A robot's forearm is carried by this part, which turns on the elbow joint's axis z. At z = 0 ten radial M3 screws, 36° apart from 18° on, and a Ø3 clocking pin at +x hold the joint's Ø78 plug, which reaches up to z = 4.5. Dust rings, Ø87 to Ø95, fill the space from z = −5 to 4. The forearm's axis runs along x at z = 55.5. Its shoulder, Ø79, meets the part at x = 90; its Ø68 spigot reaches 16 mm in, with four M5 threads round it at x = 82, towards ±y and ±z, and a Ø3 pin at x = 86, 45° from +y towards +z, that stands out 1.5 mm. Two cables, together 6.2 mm wide, pass from joint to forearm on a 45 mm radius. The joint's torque peaks at 157 N m. We build 150 a year, and customers see the part.

A hollow bend with two round mouths suits a sand casting in A356 with one core; at 150 a year a permanent mould isn't worth its price. Milling is then left to the two mouths.

The outside sweeps through seven elliptical sections, from Ø95 at the joint to Ø79 at the forearm. The wall goes down to 4.5 mm in the bend's sections; square to the skin, that leaves about 4 mm at the inside of the bend. There 157 N m over a section modulus of about 25 000 mm³ makes 6 MPa, so casting, not strength, sets the wall. The open inside gives the cables their wide bow.

At the joint an Ø87 spigot carries the dust rings round the Ø78 socket, with countersunk holes for the ten screws. The other mouth is bored to Ø68. Four countersunk M5 holes hold the forearm, and a groove 6.5 mm long takes its pin, so it can go in at one angle only.

The model, in build123d:

```python
"""Elbow."""

from types import SimpleNamespace as Sizes
from build123d import *

FOREARM_OFFSET = 55.5  # from the joint's ring of screws to the forearm's axis
CLEAR = {3: 3.4, 4: 4.5, 5: 5.5, 6: 6.6, 8: 9}
SUNK_HEAD = {3: 6.72, 5: 11.2, 6: 13.44}
BREAK = 0.3  # chamfer on turned edges
LINK_SHOULDER = -4
SOCKET_FLOOR = -4.5
SPIGOT_END = 4.5
SLOT_W, SLOT_FLOOR = 3.1, -2
SINK = 0.2  # the screws' heads lie this far under the spigot's crown
WALL = 4  # of the joint's housing, not of this casting
CAST_FILLET = 2.5
PILOT, FLANGE_PILOT = 3, 1.5
BEARING_W = 4
CAP_NIP = 0.15
WASHER_H = 1.5
RING_EDGE, RING_PLAY = 1.5, 0.1
BRAKE_HUB = 4
BRAKE_FLOAT = 0.4
POST_H = 3
MOTOR_RING_GAP = 2.2
OUTPUT_RING_GAP = 1.3
SHIM = 0.6
BOARD_T = 1.6
SPREADER_TURN = 265
SPREADER_ARC = 44


def stations(s):
    """Adds the sizes that follow inside the joint; the elbow uses none of them."""
    s.room = s.od - 2 * WALL
    s.throat = s.socket - 6
    s.ring1 = s.cup0 - PILOT
    s.spline0 = s.cup0 + s.cup_depth
    s.spline1 = s.spline0 + s.spline_w
    s.groove0 = s.spline0 + RING_EDGE
    s.groove1 = s.groove0 + s.ring_t + RING_PLAY
    s.seat0 = s.spline1 + PILOT
    s.web0 = s.seat0 + CAP_NIP
    s.seat1 = s.seat0 + BEARING_W
    s.web1 = s.seat1 + 1
    s.stack0 = s.seat1 + 0.5 + s.winding
    s.stack1 = s.stack0 + s.stack
    s.flange0 = s.stack1 + s.winding + 1
    s.case1 = s.flange0 + FLANGE_PILOT
    s.brake0 = s.case1 + 2.5
    s.washer1 = s.brake0 - 0.5
    s.rear1 = s.washer1 - WASHER_H
    s.rear0 = s.rear1 - BEARING_W
    s.brake1 = s.brake0 + s.brake_h
    s.board0 = s.brake1 + POST_H
    s.board1 = s.board0 + BOARD_T
    s.tube1 = s.board0 - MOTOR_RING_GAP
    s.tube_end = s.tube1 - SHIM
    s.cap1 = s.board0 - OUTPUT_RING_GAP
    s.hub0 = s.brake0 + BRAKE_HUB + BRAKE_FLOAT
    s.shaft1 = s.tube1 - 3
    s.lid_r = s.od / 2 - s.lid_h - 1
    s.shaft_end = s.journal - 1
    s.ring_seat = s.shaft_end - 1.6
    s.brake_pilot = s.bearing + 3
    s.cap_circle = s.bearing + 9
    s.stator_seat = s.stator + 0.05
    return s


LARGE = stations(Sizes(
    od=96, branch_d=95, branch_z=57, branch_x=61, rim=109, lid_h=9, blend=7,
    branch_room=82, spigot=87, socket=78, radial=10, lip0=9, lip1=13, lip_bore=66, drive_d=85,
    bolt=4, bolt_circle=75, mount_screw=55, cartridge_screw=45, cartridge_head=19, cup0=26, rollers=60, roller=4, pilot=68, pilot_band=0.02,
    out_circle=48, out_n=8, out_bolt=5, out_screw=14, out_pin=(5, 12), cup_pin=(4, 10), recess=58, tube_seat=20, seat_band=0.013, tube=18, tube_bore=15, bush_l=8, seal_d=30, seal_w=4,
    ratio=120, pitch_d=63.5, cup_depth=22, spline_w=10, cup_boss=40, cup_boss_h=5, cup_circle=30, cup_n=8, cup_bolt=5, cup_screw=12,
    journal=25, bearing=32, stator=70, stack=10, winding=5, rim_w=2, gap_d=51, rotor_bore=40, groove_d=22.9, ring_t=1.2, ring_w=2.4, waves=4,
    flange_circle=77, spreader_screws=(SPREADER_TURN - SPREADER_ARC / 4, SPREADER_TURN + SPREADER_ARC / 4), brake_d=64, brake_h=10, way=41,
    motor_plug=(15, -29.5), motor_turn=-45, motor_pitch=3.5, motor_mouth=14, motor_reach=24))
ELBOW_END = 90
ELBOW_ROWS = [((47.5, -LINK_SHOULDER), (-47.5, -LINK_SHOULDER), 47.5, 11.5), ((48, 7), (-45, 24), 47.5, 10.5), ((50.5, 9.5), (-34, 49), 47, 6),
              ((54.5, 12), (-12, 73), 46, 4.5), ((61, 13.5), (20, 89.5), 44, 5), ((73, 15), (56, 95), 41.5, 8), ((90, 16), (90, 95), 39.5, 7.5)]
ELBOW_BORE, ELBOW_SPIGOT_L = 68, 16
ELBOW_SCREW_X, ELBOW_SCREW_R = 82, 39
FOREARM_PIN_TURN = 45
FOREARM_PIN_OUT = 1.5
FOREARM_GROOVE_L = 6.5
UP = (Align.CENTER, Align.CENTER, Align.MIN)
FLIP = Rot(180, 0, 0)


def half_section(points, rounded=()):
    """The sketch of a round piece, from its corners (radius, height); those in rounded get a casting's fillet."""
    with BuildSketch(Plane.XZ) as sketch:
        Polygon(*points, align=None)
        for corner in rounded:
            fillet(sketch.vertices().sort_by_distance(corner)[0], CAST_FILLET)
    return sketch.sketch


def evenly(count, first=0):
    return [first + 360 * k / count for k in range(count)]


def radial(radius, angles, z=0):
    """Places on a cylinder, each with its z pointing outward."""
    return [Rot(0, 0, a) * Pos(radius, 0, z) * Rot(0, 90, 0) for a in angles]


def turned(corners, rounded=()):
    with BuildPart() as piece:
        revolve(half_section(corners, rounded), Axis.Z)
    return piece.part


def coupling_angles(s):
    return evenly(s.radial, 180 / s.radial)


def socket_corners(s):
    """A link's end, from its shoulder over the spigot to the socket's floor."""
    return [(s.spigot / 2, LINK_SHOULDER), (s.spigot / 2, SPIGOT_END - BREAK), (s.spigot / 2 - BREAK, SPIGOT_END),
            (s.socket / 2 + 0.5, SPIGOT_END), (s.socket / 2, SPIGOT_END - 0.5), (s.socket / 2, SOCKET_FLOOR)]


def socket_holes(s):
    """The countersunk holes and the clocking slot of a socket."""
    with BuildPart() as holes:
        with Locations(*radial(s.spigot / 2 - SINK, coupling_angles(s))):
            add(turned([(0, SINK + 1), (SUNK_HEAD[3] / 2 + SINK + 1, SINK + 1), (CLEAR[3] / 2, (CLEAR[3] - SUNK_HEAD[3]) / 2), (CLEAR[3] / 2, -5.5), (0, -5.5)]))
        with Locations(((s.spigot + s.socket) / 4, 0, SLOT_FLOOR)):
            Box(6, SLOT_W, 8, align=UP)
    return holes.part


def elbow_sweep(hollow):
    """The elbow's outside, or the room in it, lofted through its sections."""
    with BuildPart() as sweep:
        for inner, outer, half, wall in ELBOW_ROWS:
            a, b = Vector(inner[0], 0, inner[1]), Vector(outer[0], 0, outer[1])
            with BuildSketch(Plane(origin=(a + b) / 2, x_dir=a - b, z_dir=(a - b).cross(Vector(0, 1, 0)))):
                Ellipse((a - b).length / 2 - wall * hollow, half - wall * hollow)
        loft()
    return sweep.part


ELBOW_MOUTH = Pos(ELBOW_END, 0, FOREARM_OFFSET) * Rot(0, 90, 0)
ELBOW_SCREWS = [ELBOW_MOUTH * at for at in radial(ELBOW_SCREW_R, evenly(4), ELBOW_SCREW_X - ELBOW_END)]
ELBOW_GROOVE = ELBOW_MOUTH * Rot(0, 0, 180 - FOREARM_PIN_TURN) * Pos(ELBOW_BORE / 2, 0, 0)

s, sunk = LARGE, SUNK_HEAD[5] / 2
with BuildPart() as elbow:
    add(elbow_sweep(False))
    add(elbow_sweep(True), mode=Mode.SUBTRACT)
    with Locations(FLIP):
        add(turned([*socket_corners(s)[:-1], (s.socket / 2, LINK_SHOULDER)]))
        Cylinder(s.socket / 2, -2 * SOCKET_FLOOR, mode=Mode.SUBTRACT)
        add(socket_holes(s), mode=Mode.SUBTRACT)
    with Locations(ELBOW_MOUTH):
        Hole(ELBOW_BORE / 2, ELBOW_SPIGOT_L + 1)
    with BuildSketch(Plane(ELBOW_GROOVE)):
        SlotCenterToCenter(2 * FOREARM_PIN_OUT, SLOT_W)
    extrude(amount=-FOREARM_GROOVE_L, mode=Mode.SUBTRACT)
    with Locations(*ELBOW_SCREWS):
        add(turned([(0, 2), (sunk + 2, 2), (CLEAR[5] / 2, CLEAR[5] / 2 - sunk), (CLEAR[5] / 2, -7), (0, -7)]), mode=Mode.SUBTRACT)

result = elbow.part
```
